The walking belt of a treadmill turns round this roller at the rear end of the deck, which the user lifts by hand to fold the machine. The belt is 516 mm wide and pulls with 1,200 N in all. It slides over a platform whose face is 22.5 mm above the roller's axis, and must run onto the roller at that height. Two 6203 bearings (17 × 40 × 12 mm) on a fixed axle carry it, with their outer faces 541 mm apart. Top speed is about 1,900 rpm. Tracking is set by skewing the axle. We make 50,000 a year, for dry rooms with some sweat and dust.

The platform fixes the outside at 45 mm, and the bearings fix the length at 541. What remains is the wall. A solid bar would weigh 6.8 kg at the very end that the user lifts; steel tube with a 38 mm bore weighs 1.9 kg.

It is stiff enough. Under 1,200 N spread over the belt it sags about 0.11 mm, and bending is 1,200 × 529/8 ÷ 4,400 = 18 MPa. The surface is a plain cylinder, since the axle does the steering.

I saw the tube to length and turn a seat in each end, 12 mm deep and 0.02 mm under the bearing's 40 mm for a press fit. The seat leaves a 1 mm shoulder that stops the bearing flush with the end, and 2.5 mm of wall round it. The outer edges are broken by 0.5 mm. Zinc plating keeps off rust.

The part in FreeCAD (millimetres):

```python
"""Rear roller."""

import FreeCAD as App
import Part
from FreeCAD import Vector

ROLLER_D = 45
ROLLER_BORE = 38
BEARING_D = 40
BEARING_W = 12
REAR_ROLLER_X = 270.5
LEAD_IN = 0.5
BEARING_SEAT = BEARING_D - 0.02
half = REAR_ROLLER_X

tube = Part.makeCylinder(ROLLER_D / 2, half).fuse(
    Part.makeCylinder(ROLLER_D / 2, half, Vector(0, 0, -half))
)
rims = [e for e in tube.Edges if abs(e.CenterOfMass.z) > half - 0.01]
tube = tube.makeChamfer(LEAD_IN, rims)
tube = tube.cut(Part.makeCylinder(ROLLER_BORE / 2, 2 * half, Vector(0, 0, -half)))
for z in (half - BEARING_W, -half):
    tube = tube.cut(Part.makeCylinder(BEARING_SEAT / 2, BEARING_W, Vector(0, 0, z)))  # seats for 6203 bearings

result = tube
Part.show(result)
```
